This part carries a six-axis robot arm on the welded frame of a measuring cell. Take the arm's upright axis as the datum.

Below are two steel tubes, 50 mm square, running front to back with their centres 115 mm left and right of the axis. Above stands the arm's foot, 186 mm across, with a 14 mm flange. It has four holes for M8 on a 170 mm circle at 45° to the tubes, and two 8 mm dowels on the same circle, on the left-right line. The dowels stand 10 mm into the foot. The arm's cables and their plugs come up through the centre.

The arm can put a moment of 410 N m on its foot in any direction. The foot must sit flat and square after the frame has been welded. Indoor workshop; 50 a year.

The foot needs a flat seat on a frame that welding will distort, so the plate is welded on first and finished afterwards. It is laser cut from 15.88 mm S235, then faced to 15 mm, drilled and tapped in place.

At 280 x 300 mm it reaches the outer sides of both tubes, which gives long welds. The free span between the tubes is 180 mm. Half of the 410 N m bends the middle section, 240 mm wide beside the cable hole: 205 000 / (240 x 15² / 6) = 23 MPa.

An M8 x 25 screw through the 14 mm flange leaves 11 mm of thread, so 15 mm of plate holds it without a nut. The two dowel holes are reamed 0.02 mm under size to grip the pins. They end 1 mm short of the tubes' inner sides. A 60 mm hole in the centre passes the cables with their plugs.

CAD program (build123d, mm):

```python
"""Arm plate."""

from dataclasses import dataclass
from build123d import *

PLATE_SIZE = (280, 300)
PLATE_T = 15
PIN_PRESS = 0.02
FOOT_BOLT_R = 85
FOOT_DOWEL = 8
PITCH = {2.5: 0.45, 3: 0.5, 4: 0.7, 5: 0.8, 6: 1, 8: 1.25}


@dataclass(frozen=True)
class Bore:
    """Like holes. Each place lies on the surface, with its z pointing out of the metal."""

    places: list
    d: float
    depth: float
    tap: bool = False
    ream: bool = False
    blind: bool = False
    sink: float = 0
    fine: float = 0  # the pitch, if it isn't the coarse one

    @property
    def pitch(self):
        return self.fine or PITCH[self.d]

    @property
    def drilled(self):
        """The depth of the drill's full diameter."""
        return self.depth + (2 * self.pitch if self.tap else 1 if self.ream else 0) * self.blind


def drill(*bores):
    for bore in bores:
        r, over = bore.d / 2, 0.2
        mouth = [(r, r - bore.sink / 2), (bore.sink / 2 + over, over)] if bore.sink else [(r, over)]
        pilot_r = r - (bore.pitch / 2 if bore.tap else 0.1)
        floor = [(0, -bore.drilled), (pilot_r, -bore.drilled), (pilot_r, -bore.depth)] if bore.drilled > bore.depth else [(0, -bore.depth)]
        cutter = revolve(shape([*floor, (r, -bore.depth), *mouth, (0, over)]), Axis.Z, mode=Mode.PRIVATE)
        with Locations(*bore.places):
            add(cutter, mode=Mode.SUBTRACT)


def polar(r, angles, z=0, turn=Rot()):
    return [Rot(0, 0, a) * Pos(r, 0, z) * turn for a in angles]


def spaced(count, first=0.0):
    return [(k + first) * 360 / count for k in range(count)]


def broken(points):
    """A profile in which each corner (r, z, c) has a chamfer of c."""
    out = []
    for before, point, after in zip(points[-1:] + points[:-1], points, points[1:] + points[:1]):
        corner = Vector(point[:2])
        ends = [corner + (Vector(other[:2]) - corner).normalized() * point[2] for other in (before, after)] if len(point) == 3 else [corner]
        out += [(round(p.X, 4), round(p.Y, 4)) for p in ends]
    return out


def shape(points, plane=Plane.XZ, corner=0):
    """A polygon as a sketch; on XZ it is the half section of a turned piece."""
    with BuildSketch(plane) as sketch:
        Polygon(*broken(list(points)), align=None)
        if corner:
            fillet(sketch.vertices(), corner)
    return sketch.sketch


def arm_plate_bores():
    return [Bore([Pos(0, 0, PLATE_T)], 60, PLATE_T), Bore(polar(FOOT_BOLT_R, spaced(4, 0.5), PLATE_T), 8, PLATE_T, tap=True), Bore(polar(FOOT_BOLT_R, (0, 180), PLATE_T), FOOT_DOWEL - PIN_PRESS, PLATE_T, ream=True)]


size = PLATE_SIZE
thickness = PLATE_T
bores = arm_plate_bores()
corner = 5

with BuildPart() as blank:
    with BuildSketch():
        RectangleRounded(*size, corner)
    extrude(amount=thickness)
    drill(*bores)

result = blank.part
```
